Two identical pieces link the three stages of a toy planetary gearbox: each bears one stage's planets and drives the next stage. 40,000 a year.

Datum: the front face of its plate, z toward the motor.

- In front: three planets at z = -2.85 to -0.15, 12 teeth, module 0.5, 25 degree pressure angle, axes at 6 mm radius. The piece drives them from the centre at 4:1 inside a 36-tooth ring. Their own carrier plate ends at z = -3.0 and has a 1.7 mm guide hole that is open to z = -4.2.
- Behind: three more planets, 2.2 mm bore, at 6 mm radius, z = 1.35 to 4.05. The next part starts at 4.2.
- On the axis a 1.5 mm pilot comes in from behind, as far as z = 0.3.
- The ring is 17.1 mm across its tooth tips.

Worst torque is 0.031 N m; top speed is about 1,400 rpm. Greased.

A 4:1 stage in a 36-tooth ring needs a 12-tooth sun. Making sun, plate and studs as one acetal moulding saves a joint that would have to carry torque on a 6.9 mm gear.

The plate is 16 mm across and 1.2 mm thick. Its three studs are 2 mm across, end with the planets at z = 4.05 and have chamfered tips. Each carries up to 0.031 / (3 x 0.006) = 1.7 N.

The sun stands 2.85 mm in front of the plate, and its teeth see about 3.5 N each. Their first 0.3 mm is pointed, because the sun slides blind between three planets. A 1.5 mm pilot ahead of it runs in the next carrier's hole and keeps the stages in line.

From behind, a 1.7 mm hole guides the incoming pilot. It goes 2.85 mm deep, well into the sun, which leaves a wall of about 1.6 mm under the teeth where solid plastic would shrink unevenly. The mould parts between plate and sun.

The part in FreeCAD (millimetres):

```python
"""Carrier. Carries one stage's planets and the next stage's sun."""

import math
import FreeCAD as App
import Part
from FreeCAD import Vector

MODULE, SUN_TEETH, PLANET_TEETH, PRESSURE_ANGLE, BACKLASH = 0.5, 12, 12, 25, 0.08
PLANETS = 3
ORBIT = MODULE * (SUN_TEETH + PLANET_TEETH) / 2
CARRIER_D, CARRIER_T, PLANET_T, END_FLOAT = 16, 1.2, 2.7, 0.15
TOOTH_LEAD, TOOTH_POINT = 0.3, 0.35  # the teeth that slide into mesh end in a point: its length, and how much thinner and lower it is
STUD_D = 2
RUNNING_PLAY = 0.2
SHAFT_D = 1.5


def turned(profile):
    """A profile of (radius, z) revolved about z."""
    points = [Vector(r, 0, z) for r, z in profile]
    face = Part.Face(Part.makePolygon(points + points[:1]))
    return face.revolve(Vector(0, 0, 0), Vector(0, 0, 1), 360)


def involute(teeth, inner, outer, thicker):
    """A toothed outline between two radii, with a tooth on +x that is so much thicker than half the pitch."""
    pitch_r, alpha = MODULE * teeth / 2, math.radians(PRESSURE_ANGLE)
    base = pitch_r * math.cos(alpha)
    inv = lambda a: math.tan(a) - a
    half = lambda r: math.pi / teeth / 2 + thicker / pitch_r / 2 + inv(alpha) - inv(math.acos(min(1, base / r)))
    spot = lambda r, a: Vector(r * math.cos(a), r * math.sin(a), 0)
    start = max(inner, base)
    edges = []
    for k in range(teeth):
        mid, following = 2 * math.pi * k / teeth, 2 * math.pi * (k + 1) / teeth
        rise, fall = ([spot(r, mid + s * half(r)) for r in (start, (start + outer) / 2, outer)[::-s]] for s in (-1, 1))
        edges += [Part.Arc(*rise).toShape(), Part.makeLine(rise[-1], fall[0]), Part.Arc(*fall).toShape()]
        root = [spot(inner, mid + half(start)), spot(inner, following - half(start))]
        if inner < start:
            root = [fall[-1], *root, spot(start, following - half(start))]
        edges += [Part.makeLine(a, b) for a, b in zip(root, root[1:])]
    return Part.Wire(edges)


def spur(teeth, z0, z1):
    """A gear from z0 up to z1, whose teeth are pointed at z0."""
    root, tip = MODULE * (teeth / 2 - 1.15), MODULE * (teeth / 2 + 0.9)
    full, point = (involute(teeth, root, tip - less, -BACKLASH / 2 - less) for less in (0, TOOTH_POINT))
    point = point.translated(Vector(0, 0, z0))
    full = full.translated(Vector(0, 0, z0 + TOOTH_LEAD))
    lead = Part.makeLoft([point, full], True, True)
    return lead.fuse(Part.Face(full).extrude(Vector(0, 0, z1 - z0 - TOOTH_LEAD)))


def sun(z0, z1):
    """A sun gear with a pilot under it that runs in the carrier of its planets."""
    pilot, tip = SHAFT_D / 2, z0 - CARRIER_T + END_FLOAT
    return spur(SUN_TEETH, z0, z1).fuse(turned([(0, z0), (pilot, z0), (pilot, tip + 0.2), (pilot - 0.2, tip), (0, tip)]))


def carrier_plate():
    """The plate from z = 0 up, with a stud for each planet."""
    plate = Part.makeCylinder(CARRIER_D / 2, CARRIER_T)
    stud, tip = STUD_D / 2, CARRIER_T + END_FLOAT + PLANET_T
    pin = turned([(0, 0), (stud, 0), (stud, tip - 0.2), (stud - 0.2, tip), (0, tip)])
    pin.translate(Vector(ORBIT, 0, 0))
    pins = [pin.rotated(Vector(0, 0, 0), Vector(0, 0, 1), 360 * k / PLANETS) for k in range(PLANETS)]
    return plate.multiFuse(pins)


def pilot_hole(depth):
    """The hole in the plate for the pilot of the sun that drives the planets."""
    return Part.makeCylinder((SHAFT_D + RUNNING_PLAY) / 2, depth, Vector(0, 0, CARRIER_T - depth))


part = sun(-PLANET_T - END_FLOAT, 0).fuse(carrier_plate()).removeSplitter()
part = part.cut(pilot_hole(PLANET_T + END_FLOAT))

result = part.removeSplitter()
Part.show(result)
```
